Backbone of a dispenser's screw drive; 10,000 yearly. Datum: foot face and tip axis; x up, y sideways, z forward (mm). Thrust is 34 N either way.

- Front shell: face z 13.4; holes for 2 mm pegs at x 14.6, y ±6.5; 2 mm screws at x 13.6 and 98.4. A 0.4 mm leaf spring shares the pegs and lower screw and adds 28 N upward.
- Bearing 13 x 5 on the axis, x 102.5 to 107.5.
- Motor plate at x 117.5, screws y ±10.8, z 3.
- Guide rods 3 mm at y ±6, z 7.3.
- Carriage 19.6 wide, z up to 10.8, spans x 16 to 40; stop it there and 56 higher.
- Its jaws' edges, y ±9.9 near z 0, must not spread between x 21 and 70.
- Tip flange, 24 across, top at x 4: catch it if it lifts.
- Tip piston, 7 across, on the axis: let it pass the lower end.
- Cam shoes, front faces z -6.7, y 9.3 to 11.3, x 32 to 45: keep them from moving forward.
- Rear shell screws x 98.5, y ±10.6, faces z -5.5.

Bearing, rods and tip stop must stay in line under thrust, so one stiff piece holds them all. PBT with 30% glass creeps little and hardly swells with moisture. It is moulded as an open channel, with side walls of about 1.3 mm, which draft thins to 1.0 mm at their rearmost edges, and ends of 1.8 mm; cores from both ends form the bores.

The bearing sits in a 13.02 mm bore against a shoulder open to 11.4 mm. Two pegs take thrust and spring force into the shell: 34 + 28 = 62 N, or 31 N each. Acting 1.1 mm from the root, that bends them with 31 x 1.1 / 0.785 = 43 MPa, which this material bears.

The side walls do extra work. Between x 20 and 71 they reach back to z -1.5 and keep the jaws shut, with a flared entry. Between x 31.5 and 46 two skirts reach further back, to 0.2 mm from the cam shoes.

Two abutments reach to 0.2 mm above the flange, so they carry nothing until it lifts. Ribs on the two screw bosses stop the carriage. The pegs are chamfered to find their holes.

The model, in CadQuery:

```python
"""Drive frame, drawn lying on its back: x = 0 is the foot's face and the head lies toward -x, so the brief's x is -x here, and down is -z."""

from math import radians, tan
import cadquery as cq

DRAFT = 1
LEAST_DRAFT = 0.6
WALL = 1.6
BOSS = 4.4
PILOT = 1.6
FOOT = 2
CASE_SCREWS = [(-98.5, -10.6, -5.5), (-98.5, 10.6, -5.5), (-195, 0, 10)]
BAY_Z = 15
STROKE = 56
BEARING_D = 13
BEARING_WIDE = 5
COLLAR = (8, 5)
SEAT_D = 16.2
SEAT_BORE = BEARING_D + 0.02
SHOULDER_D = 11.4
FRAME_FROM, FRAME_TO, FRAME_Y, FRAME_LOW, PLATE = -102.5, -9, 11.4, 3, 1.8
FRAME_TOP = BAY_Z - WALL
FRAME_SCREWS, FRAME_PEGS, PEG_D = [(-13.6, 0), (-98.4, 0)], [(-14.6, -6.5), (-14.6, 6.5)], 2
FRAME_WALL = 1.4
KEEPER_X, ABUTMENT_Y, ABUTMENT_Z, FLANGE_PLAY = (-71, -20), (10.05, 11.25), (-4, 10), 0.2
PLATE_X = FRAME_FROM - 2 * BEARING_WIDE - COLLAR[1]
POSTS = [(-10.8, FRAME_LOW), (10.8, FRAME_LOW)]
RODS = [(-6, 7.3), (6, 7.3)]
ROD_D = 3
CARRIAGE_FROM = -40
CARRIAGE_TO = -16
ROD_SEAT = ROD_D + 0.04
LEVER_TRAVEL = 10
CAM_TOP = -6.7
RAMP = [(-35, 9.3), (-25, 6.5)]
FLANGE_T = 2
ROD_END_D = 7
FLANGE_SPRING = {"t": 0.4, "r": 1.6, "k": 0.5, "bends": [(0, -74), (13.2, -34)]}
ALONG_X = cq.Location(cq.Plane.named("YZ"))  # turns a piece's z onto the tip's axis


def span(a, b, side):
    return sorted((side * a, side * b))


def block(xs, ys, z0, z1, draft=DRAFT):
    """A block that has the given plan at z0 and narrows toward z1."""
    lean = abs(z1 - z0) * tan(radians(draft))
    rims = [
        cq.Wire.makePolygon(
            [
                cq.Vector(xs[0] + d, ys[0] + d, z),
                cq.Vector(xs[1] - d, ys[0] + d, z),
                cq.Vector(xs[1] - d, ys[1] - d, z),
                cq.Vector(xs[0] + d, ys[1] - d, z),
            ],
            close=True,
        )
        for z, d in ((z0, 0), (z1, lean))
    ]
    return cq.Solid.makeLoft(rims, True)


def post(x, y, d, z0, z1, draft=0.0):
    """A round post or hole of diameter d at z0, which widens toward z1."""
    foot, way, high = cq.Vector(x, y, z0), cq.Vector(0, 0, 1 if z1 > z0 else -1), abs(z1 - z0)
    if draft:
        return cq.Solid.makeCone(d / 2, d / 2 + high * tan(radians(draft)), high, foot, way)
    return cq.Solid.makeCylinder(d / 2, high, foot, way)


def rod(y, z, d, x0, x1, draft=0.0):
    """The same along x."""
    return post(y, z, d, x0, x1, draft).moved(ALONG_X)


def frame_bores():
    """What is cored from the motor's end: bearing seat, rod holes and screw holes."""
    return [
        rod(0, 0, SEAT_BORE, FRAME_FROM, PLATE_X),
        rod(0, 0, SHOULDER_D, FRAME_FROM + PLATE, FRAME_FROM),
        *[rod(y, z, ROD_SEAT, FRAME_FROM + PLATE, PLATE_X) for y, z in RODS],
        *[rod(y, z, PILOT + 0.1, FRAME_FROM - 7, PLATE_X) for y, z in POSTS],
    ]


wall_x = FRAME_FROM + PLATE
frame = (
    cq.Workplane(obj=block((FRAME_FROM, FRAME_TO), (-FRAME_Y - 1, FRAME_Y + 1), FRAME_LOW, FRAME_TOP, 0))
    .intersect(block((-120, 0), (-FRAME_Y, FRAME_Y), FRAME_LOW, FRAME_TOP))
    .edges("|X and >Z")
    .fillet(1.5 * FRAME_WALL)
)
# The side walls reach down as keepers, which hold the jaws shut once their tails are beyond the cam's reach
frame = frame.union(block(KEEPER_X, (-FRAME_Y, FRAME_Y), FRAME_LOW, -1.5))
# Two skirts hold the cam plate's shoes down, so that the lever cannot cock
frame = frame.union(
    block((RAMP[0][0] - LEVER_TRAVEL - 1, RAMP[0][0] + 3.5), (-FRAME_Y, FRAME_Y), FRAME_LOW, CAM_TOP + 0.2)
)
cavity = (
    cq.Workplane(
        obj=block(
            (wall_x, FRAME_TO - PLATE),
            (FRAME_WALL - FRAME_Y, FRAME_Y - FRAME_WALL),
            FRAME_TOP - WALL,
            CAM_TOP,
            -LEAST_DRAFT,
        )
    )
    .edges("not <Z")
    .fillet(FRAME_WALL / 2)
)
frame = frame.cut(cavity)
lead_in = (
    cq.Workplane(cq.Plane((0, 0, FRAME_LOW), (1, 0, 0), (0, 0, -1)))
    .polyline(
        [
            (KEEPER_X[1] - 1.5, FRAME_WALL - FRAME_Y),
            (KEEPER_X[1] + 0.2, 0.55 - FRAME_Y),
            (KEEPER_X[1] + 0.2, FRAME_Y - 0.55),
            (KEEPER_X[1] - 1.5, FRAME_Y - FRAME_WALL),
        ]
    )
    .close()
    .extrude(5, taper=-LEAST_DRAFT)
)
frame = frame.cut(lead_in)
for side in (-1, 1):
    abutment = block(
        span(*ABUTMENT_Y, side), ABUTMENT_Z, FRAME_TO, -FOOT - FLANGE_T - FLANGE_PLAY, LEAST_DRAFT
    )
    frame = frame.union(abutment.moved(ALONG_X))
frame = frame.cut(rod(0, 0, ROD_END_D + 1.6, FRAME_TO + 1, FRAME_TO - 3))
# Screw bosses, whose ribs stop the carriage
for x, y in FRAME_SCREWS:
    frame = frame.union(post(x, y, BOSS, 7.5, FRAME_TOP, DRAFT))
for xs in ((CARRIAGE_TO, FRAME_TO - 1), (wall_x - 1, CARRIAGE_FROM - STROKE)):
    frame = frame.union(block(xs, (-0.7, 0.7), FRAME_TOP, 7.5, 0.5))
# Bearing seat with straight flanks up to the end wall, posts for the motor plate, and lugs for the rear housing
frame = frame.union(rod(0, 0, SEAT_D - 0.4, FRAME_FROM - BEARING_WIDE, wall_x - 0.2, DRAFT))
frame = frame.union(block((FRAME_FROM, wall_x), (-SEAT_D / 2, SEAT_D / 2), FRAME_LOW, 0))
for y, z in POSTS:
    frame = frame.union(rod(y, z, BOSS - 0.2, PLATE_X, wall_x - 0.4, 0.5))
for x, y, z in CASE_SCREWS[:2]:
    lug = cq.Workplane(obj=post(x, y, BOSS, z, FRAME_TOP - 1, 0.5)).intersect(
        block((-110, 0), (0.7 - FRAME_Y, FRAME_Y - 0.7), FRAME_LOW, FRAME_TOP, 0)
    )
    frame = (
        frame.union(post(x, y, BOSS, z, FRAME_LOW, 0.5))
        .union(lug)
        .cut(post(x, y, PILOT + 0.1, z, FRAME_LOW - 1.2))
    )
for bore in frame_bores():
    frame = frame.cut(bore)
for y, z in RODS:
    frame = frame.cut(rod(y, z, ROD_SEAT, FRAME_TO - PLATE, FRAME_TO))
for x, y in FRAME_SCREWS:
    frame = frame.cut(post(x, y, PILOT + 0.1, 7.5, FRAME_TOP))
# Recess for the flange spring, and pegs that place spring and frame in the housing
frame = frame.cut(block((FRAME_TO - 8.2, 0), (-15, 15), FRAME_TOP - FLANGE_SPRING["t"], 15, 0))
for x, y in FRAME_PEGS:
    frame = frame.union(post(x, y, PEG_D, FRAME_TOP - 1, BAY_Z - 0.2))
frame = frame.edges(">Z").chamfer(0.3)

result = frame
```
